The back of a servo motor needs closing over its encoder and wiring, against dust now and water jets later. Heights count rearward from the housing's rear face.

The housing is about 183 mm across its flats, with a rib on both sides of each corner and a 168.4 mm bore. It is painted, but its rear face is left bare. M6 threads lie on a 195 mm circle at 30, 120, 210 and 300 degrees. A sponge gasket, 1.5 mm thick when free, lies on the face inside the screws and should be squeezed by a third, no more. The encoder is 50 mm across and reaches 10.5 mm. Up to 35 mm of depth is free behind the face.

The piece carries no bearing load but must be earthed through the housing. It is removed for service, and a flat nameplate of 56 x 40 mm goes on its back. Yearly need: 2,500.

With no load to carry, this can be a thin shell, and die casting in A380 forms it complete with its screw holes. It needs paint but no machining.

The cover's own heights count from its gasket face, 1 mm behind the housing's rear face. The rim is 2 mm thick and follows the housing's outline. A shallow dome rises to 14.9 mm, with a 2.8 mm wall at the crown. Over the gasket that leaves 2.6 mm behind the encoder, and the crown is flat over about 76 mm for the nameplate.

At the four screws, feet 1 mm high stand on the housing. They stop the gasket at 1 mm, a third less than its free thickness, however hard the screws are driven. The feet are masked from paint, so they also earth the cover. Lobes 5 mm high, with seats at 6.5 mm, stiffen the rim under the screw heads.

A 3 mm lip, 167.8 mm across, enters the bore with 0.3 mm of play all round and centres the cover.

The part in FreeCAD (millimetres):

```python
"""Rear cover. From its gasket face (z = 0, 1 mm behind the housing's rear face) rearward: a thin rim, a lobe on each of the housing's ribs, and a shallow dome over the encoder."""

import math
import FreeCAD as App
import Part
from FreeCAD import Vector

DRAFT = 2
HALF = 91.5  # from the axis to a flat side
CHANNEL = 60  # from the axis to the walls of a corner channel
CHANNEL_FLOOR = 68
RIB_R, RIB_EDGE = 6, 42.5
SIDE_FLAT = 15
GROOVE = (83.5, 36)
END_CIRCLE = 195  # the cover's screws, one in every other rib
COVER_SCREWS = [30, 120, 210, 300]
CLEARANCE = {3: 3.4, 4: 4.5, 5: 5.5, 6: 6.6}
SHIELD_D = 168.4
GASKET_GAP = 1
FOOT_EDGE = 91.5
COVER_RIM, COVER_LOBE, COVER_SEAT = 2, 5, 6.5
COVER_H, COVER_WALL, COVER_LIP, COVER_LIP_D = 14.9, 2.8, 3, SHIELD_D - 0.6
COVER_DOME = [(88, COVER_RIM), (46, 9), (40, COVER_H)]

ORIGIN, Z = Vector(0, 0, 0), Vector(0, 0, 1)


def polar(r, angle):
    return r * math.cos(math.radians(angle)), r * math.sin(math.radians(angle))


def swung(point, angle):
    """A corner (x, y) or (x, y, radius), turned about the axis."""
    p = App.Rotation(Z, angle).multVec(Vector(point[0], point[1], 0))
    return (round(p.x, 6), round(p.y, 6), *point[2:])


def ring_of(circle, angles):
    return [polar(circle / 2, a) for a in angles]


def outline(corners, inset=0):
    """A face from corners (x, y) or (x, y, radius); a convex one can be drawn smaller by "inset"."""
    points = [Vector(c[0], c[1], 0) for c in corners]
    bends = []
    for i, corner in enumerate(corners):
        p = points[i]
        u = (points[i - 1] - p).normalize()
        v = (points[(i + 1) % len(points)] - p).normalize()
        middle = (u + v).normalize()
        half = u.getAngle(v) / 2
        radius = corner[2] - inset if len(corner) > 2 else 0
        p = p + middle * (inset / math.sin(half))
        reach = radius / math.tan(half)
        bends.append((p + u * reach, p + middle * (radius / math.sin(half) - radius), p + v * reach))
    edges = []
    for (start, mid, end), following in zip(bends, bends[1:] + bends[:1]):
        if not start.isEqual(end, 1e-6):
            edges.append(Part.Arc(start, mid, end).toShape())
        edges.append(Part.LineSegment(end, following[0]).toShape())
    return Part.Face(Part.Wire(edges))


def section(corners):
    """Half a section, (r, z) or (r, z, radius), revolved about z."""
    return outline(corners).rotated(ORIGIN, Vector(1, 0, 0), 90).revolve(ORIGIN, Z, 360)


def lean(depth, draft=DRAFT):
    return depth * math.tan(math.radians(draft))


def housing_corners():
    """The extruded section: a flat top, three grooved sides, eight ribs and four corner channels."""
    rib = [(HALF, CHANNEL, RIB_R), (CHANNEL_FLOOR, CHANNEL, 3)]
    groove = [(HALF, SIDE_FLAT, 3), (*GROOVE, 1.5), (HALF, RIB_EDGE, 1)]
    corners = []
    for angle in (0, 90, 180, 270):
        half = rib if angle == 90 else groove + rib
        corners += [swung(c, angle) for c in [(x, -y, r) for x, y, r in half[::-1]] + half]
    return corners


def screw_ribs(edge):
    """Feet of the housing's section beyond "edge" at the cover's four screws."""
    ribs = outline(housing_corners()).extrude(Vector(0, 0, -GASKET_GAP))
    box = Part.makeBox(30, 54, GASKET_GAP, Vector(edge, -27, -GASKET_GAP))
    return [ribs.common(box.rotated(ORIGIN, Z, a)) for a in COVER_SCREWS]


(foot, _), (knee, knee_h), (crown, _) = COVER_DOME
lip = COVER_LIP_D / 2
lobe = [(GROOVE[0] - 6, GROOVE[1] + 2, 4), (HALF - 0.3, RIB_EDGE + 0.3, 1.5), (HALF - 0.3, CHANNEL - 0.3, RIB_R), (HALF - 19, CHANNEL - 0.3, 8)]
screws = [Vector(x, y, 0) for x, y in ring_of(END_CIRCLE, COVER_SCREWS)]

rim = outline(housing_corners()).extrude(Vector(0, 0, COVER_RIM))
feet = screw_ribs(FOOT_EDGE)  # bare feet, which also earth the cover
dome = section([(0, -COVER_LIP), (lip - lean(COVER_LIP), -COVER_LIP), (lip, 0), (foot, 0), (foot, COVER_RIM),
                (knee, knee_h, 6), (crown, COVER_H, 5), (0, COVER_H)])
cover = rim.multiFuse(feet + [dome]).removeSplitter()

lobe_base = outline(lobe).OuterWire.translated(Vector(0, 0, COVER_RIM))
lobe_top = outline(lobe, lean(COVER_LOBE - COVER_RIM, 2 * DRAFT)).OuterWire.translated(Vector(0, 0, COVER_LOBE))
pad = Part.makeLoft([lobe_base, lobe_top], True, True)
pad = pad.makeFillet(0.8, [e for e in pad.Edges if e.BoundBox.ZMin > COVER_LOBE - 0.01])
pair = [pad, pad.mirror(ORIGIN, Vector(0, 1, 0))]
lobes = [p.rotated(ORIGIN, Z, a) for a in (0, 90, 180, 270) for p in pair]
cover = cover.multiFuse(lobes).removeSplitter()

seat_h = COVER_SEAT - COVER_LOBE
seats = [Part.makeCone(5.3, 5.3 - lean(seat_h, 2 * DRAFT), seat_h, p + Vector(0, 0, COVER_LOBE)) for p in screws]
cover = cover.multiFuse(seats).removeSplitter()

cover = cover.cut(section([(0, -COVER_LIP), (lip - COVER_WALL, -COVER_LIP), (lip - COVER_WALL - 0.4, 0.4, 1.5), (knee - 1.3, knee_h - COVER_WALL + 0.2, 6),
                           (crown - 1.2, COVER_H - COVER_WALL, 2.5), (0, COVER_H - COVER_WALL)]))

hole_r = CLEARANCE[6] / 2
for p in screws:
    cover = cover.cut(Part.makeCone(hole_r, hole_r + lean(COVER_SEAT), COVER_SEAT, p))
    cover = cover.cut(Part.makeCylinder(hole_r, GASKET_GAP, p - Vector(0, 0, GASKET_GAP)))

result = cover.removeSplitter()
Part.show(result)
```
